An oil tank needs a drain at its foot: the fixed half of a small screw valve. It sits for good in a 24 hole in a 6 mm mild steel plate. Measure outward from the plate's outer face.

The valve spindle has an M18 × 1.5 thread. Its head is 15.8 across, with a rubber pad of 12 inside the rim. Shut, the rim rests at 4 and the thread spans 14.6 to 24.6. Three turns open it; its shoulder, chamfered by 1, is then at 29.1 and must meet a wire snap ring (bore size 18, wire 1.6), so that nobody can unscrew it fully. Oil leaves through the spindle.

A cap with M30 × 1.5 thread closes the outside. It lands at 14, over an O-ring of 27.5 × 1.5, and is 36 across. Oil pressure is up to 35 kPa, spanner torque 5 N·m. Outdoor use, 500 a year.

Everything here is coaxial, and the seat must be square to the thread that presses on it. So it is turned from S235 bar, with seat, ring groove and both threads cut in one chucking. S235 also welds to the plate.

A spigot of 23.8 centres it in the hole, and a collar of 34 covers the hole's edge for the weld. An 8 port leads to the flat seat at 4, which leaves a land under the pad and the rim. Behind it a chamber of 20 gives the oil room round the head and lets the M18 thread run out. The head, 15.8, passes the thread's 16.5 core.

The groove lies from 28.0 to 30.0, so the ring stops the spindle after three turns. Outside, M30 ends in a relief by the shoulder at 14, where the O-ring sits. The threads are masked when the tank is painted.

The model, in build123d:

```python
"""Drain body. Welded into the pan; the spindle closes a flat seat behind its thread, and a snap ring in the mouth keeps it in."""

import math
from typing import NamedTuple
from build123d import *

PAN_T = 6
DRAIN_SPIGOT = 24
DRAIN_D = 34
DRAIN_SHOULDER = 14
DRAIN_PORT = 8
DRAIN_SEAT = 4
DRAIN_ROOM = 20
DRAIN_L = 32
DRAIN_MOUTH = 0.1
DRAIN_TURNS = 3
SPOUT_CHAMFER = 1
SNAP_WIRE = 1.6
SNAP_GROOVE_W = 2
THIN_SEAL_GAP = 1.6


class Thread(NamedTuple):
    """An ISO metric thread along z, from its tip or mouth to its end."""

    d: float
    pitch: float
    start: float
    end: float

    @property
    def lead(self):
        return math.copysign(self.pitch, self.end - self.start)

    @property
    def core(self):
        """The tap drill or, above M24, the minor diameter."""
        return self.d - self.pitch if self.d <= 24 else round(self.d - 1.083 * self.pitch, 1)

    @property
    def neck(self):
        return round(self.d - 1.5 * self.pitch, 1)

    @property
    def relief(self):
        return self.end - 2 * self.lead


def tip(thread):
    """Half section (r, z) of an outside thread's chamfer."""
    return [(thread.neck / 2, thread.start), (thread.d / 2, thread.start + math.copysign(thread.d - thread.neck, thread.lead) / 2)]


def relieved(thread):
    """Half section of an outside thread, from its tip through its relief to the shoulder."""
    return [*tip(thread), (thread.d / 2, thread.relief), (thread.neck / 2, thread.relief), (thread.neck / 2, thread.end)]


DRAIN_OUTSIDE = Thread(30, 1.5, 26, DRAIN_SHOULDER)
DRAIN_INSIDE, SPOUT_THREAD = Thread(18, 1.5, DRAIN_OUTSIDE.start, 13), Thread(18, 1.5, 9, 19)
SPOUT_Z = DRAIN_SEAT + THIN_SEAL_GAP
SNAP_Z = SPOUT_Z + SPOUT_THREAD.end + DRAIN_TURNS * SPOUT_THREAD.pitch - SPOUT_CHAMFER + SNAP_WIRE / math.sqrt(2)  # where the open spindle's chamfer meets the ring


def outline(points, plane=Plane.XY):
    """A closed outline; a third number rounds that corner."""
    with BuildSketch(plane) as sketch:
        Polygon(*[p[:2] for p in points], align=None)
        for u, v, radius in (p for p in points if len(p) == 3):
            fillet(sketch.vertices().sort_by_distance((u, v, 0))[0], radius)
    return sketch.sketch


def turned(points):
    """A body of revolution about z from its half section (r, z)."""
    with BuildPart() as body:
        revolve(outline(points, Plane.XZ), Axis.Z)
    return body.part


spigot, r, port, room = DRAIN_SPIGOT / 2 - 0.1, DRAIN_D / 2, DRAIN_PORT / 2, DRAIN_ROOM / 2
thread, wall = DRAIN_INSIDE.d / 2, SNAP_Z + SNAP_WIRE / 2
mouth, groove = thread + DRAIN_MOUTH, thread + SNAP_WIRE / 2

result = turned([(DRAIN_OUTSIDE.neck / 2, DRAIN_L), *relieved(DRAIN_OUTSIDE), (r, DRAIN_SHOULDER), (r, 0), (spigot, 0), (spigot, 0.5 - PAN_T), (spigot - 0.5, -PAN_T),
               (port, -PAN_T), (port, DRAIN_SEAT), (room, DRAIN_SEAT), (room, DRAIN_INSIDE.end), (thread, DRAIN_INSIDE.end),
               (thread, DRAIN_INSIDE.start - DRAIN_MOUTH), (mouth, DRAIN_INSIDE.start),
               (mouth, wall - SNAP_GROOVE_W), (groove, wall - SNAP_GROOVE_W), (groove, wall), (mouth, wall), (mouth, DRAIN_L - 1), (mouth + 0.5, DRAIN_L)])
```
